A fan inside a robot's cover blows out through a grille. Without a seal, warm air would leak back round the fan into the electronics bay. The seal goes between the sheet that carries the fan and the cover's inside. The datum is the fan's axis.

- Fan sheet: upright, 96 mm wide, and reaching 48 mm below the axis, with a 76.4 mm opening.
- Four M4 button heads, 7.6 mm across, stand on it at the corners of a 71.5 mm square.
- Cover: its inside is 6 mm from the sheet at the axis and leans 1°, closer at the top. Its lower edge is 56 mm below the axis. It is lowered over the fan and lifted off for service.
- Grille: round holes within a 74.5 mm circle, none of which may be blocked.
- Indoors, warm air; one in each robot, 150 a year.

The gap isn't parallel. Over a 92 mm seal it runs from about 6.8 mm at the bottom to 5.2 at the top. A soft foam takes that up, where a hard ring would touch only at the top.

I use 8 mm sheet, which is squeezed by a quarter at the axis, by 1.2 mm at its lower end and by 2.7 at the tightest, just below the ramp at its upper end. It is cut flat by laser and bonded to the fan sheet, so its back stays in place when the cover is lifted.

Its face has to be safe from the cover, too. At the cover's lower edge the gap is 7 mm, so on the way down that edge would catch square foam by 1 mm, first at its upper end and again at the lower side of the bore, and would drag over the whole bare face, which can roll the foam up or tear it. So the upper end slopes down by 2 mm over a length of 5, and the bore's rim by 2 mm over 2. Both are then 6 mm high and clear the cover's edge by 1 mm. With the cover in place the upper end is still squeezed by 0.8 mm. The bore's rim stands off the cover by up to 0.7 mm at the bottom, but below it nearly 8 mm of foam still touches.

The slopes aren't cut, but drawn down by tape. Once the bare foam is bonded, one piece of adhesive PTFE tape, 92 mm wide and 0.1 mm thick, covers its whole face and runs on over the upper end and 8 mm onto the fan sheet. Round the bore it has 24 tabs, 12 mm long, which are turned in and pressed onto the edge of the fan sheet's opening. The tape's tabs are cut beforehand by knife, never by laser, under which PTFE gives off poisonous fumes. Over the four screw holes the tape stays whole, or the cover's edge would catch at their lower sides too. To change the fan, the key is pushed through it. The model shows the foam as the tape holds it, and leaves out the tape.

The outline is 92 x 92 mm with 6 mm corners, 2 mm inside the sheet's edges. The 75 mm bore just clears the grille's outermost holes, even with the tape's tabs in it. Four 8.6 mm holes let the foam lie flat round the screw heads. Nearly 9 mm of foam remains between each of them and the bore, and over 8 mm of that touches the cover, so the seal isn't broken there.

CAD program (CadQuery, mm):

```python
"""Fan gasket."""

import cadquery as cq

GASKET_W, GASKET_BORE, GASKET_T = 92, 75, 8  # foam between fan and grille, squeezed by a quarter
GASKET_RAMP = (5, 2)  # cut square; PTFE tape draws the upper end down to this ramp, and the bore's rim as far
FAN_P = 71.5  # pitch of the four screw holes

BUTTON_HEADS = {3: 5.7, 4: 7.6, 5: 9.5, 6: 10.5}  # ISO 7380

end, (run, fall) = -GASKET_W / 2, GASKET_RAMP  # x points down in the robot

# the upper end's ramp, drawn on past the foam
ramp = (
    cq.Workplane("XZ")
    .polyline([
        (end + 2 * run, GASKET_T + fall),
        (end - run, GASKET_T + fall),
        (end - run, GASKET_T - 2 * fall),
    ])
    .close()
    .extrude(GASKET_W, both=True)
)

gasket = (
    cq.Workplane("XY")
    .box(GASKET_W, GASKET_W, GASKET_T, centered=(True, True, False))
    .edges("|Z")
    .fillet(6)
    .faces(">Z")
    .workplane(origin=(0, 0, GASKET_T))
    .hole(GASKET_BORE)
    .rarray(FAN_P, FAN_P, 2, 2)
    .hole(BUTTON_HEADS[4] + 1)
    .faces(">Z")
    .edges(cq.selectors.RadiusNthSelector(-1))
    .chamfer(fall)  # the bore's rim
    .cut(ramp)
)

result = gasket
```
